- Job: the upright of a floor stand that carries a robot arm.
- Datum: the arm's vertical axis, at the top face of the floor plate.
- Below: a steel floor plate, 360 mm square, at height 0.
- Above: a steel top plate, 260 mm square, underside at 370.5 mm. Threaded holes for M10 break through it at (±70, ±70) and must stay clear, with room for welding. It has an 8 mm vent on the axis.
- Four upright steel webs, 8 mm thick, are welded along the full height, one in the middle of each side.
- Load in a crash, for an instant: 6.4 kN m of bending in any direction and 2.3 kN m of twist. In normal work, about a tenth of that.
- The stand should stay light enough for two people to move.
- Indoors, with oil mist; painted after welding.
- 400 a year.

The load is bending from any side together with twist, which suits a closed section. The webs need flat faces to land on, so I take square tube, not round.

A 100 x 100 x 5 tube with 10 mm corners is weakest when bent toward a corner, where its section modulus is about 41,000 mm³. The crash gives 6.4 kN m / 41,000 mm³ = 156 MPa, even if the webs carry nothing. Twist adds 2.3 kN m / (2 x 95² x 5) = 25 MPa of shear. Mild steel S235 takes both, welds easily and is stocked in this size.

At 50 mm from the axis, each side stays at least 14 mm inside the near edges of the bolt holes, which leaves room for the weld.

The piece is sawn square to 370.5 mm and needs no other work. The tube is open at both ends, so the top plate's vent leads straight into it.

The model, in build123d:

```python
"""Column."""

from build123d import *

PEDESTAL_H = 400
PLATE_T = 15
TOP_T = PLATE_T - 0.5  # ground flat after welding
COLUMN_W, COLUMN_WALL, COLUMN_R = 100, 5, 10
COLUMN_H = PEDESTAL_H - PLATE_T - TOP_T

with BuildPart() as column:
    with BuildSketch():
        RectangleRounded(COLUMN_W, COLUMN_W, COLUMN_R)
        RectangleRounded(COLUMN_W - 2 * COLUMN_WALL, COLUMN_W - 2 * COLUMN_WALL, COLUMN_R - COLUMN_WALL, mode=Mode.SUBTRACT)
    extrude(amount=COLUMN_H)

result = column.part
```
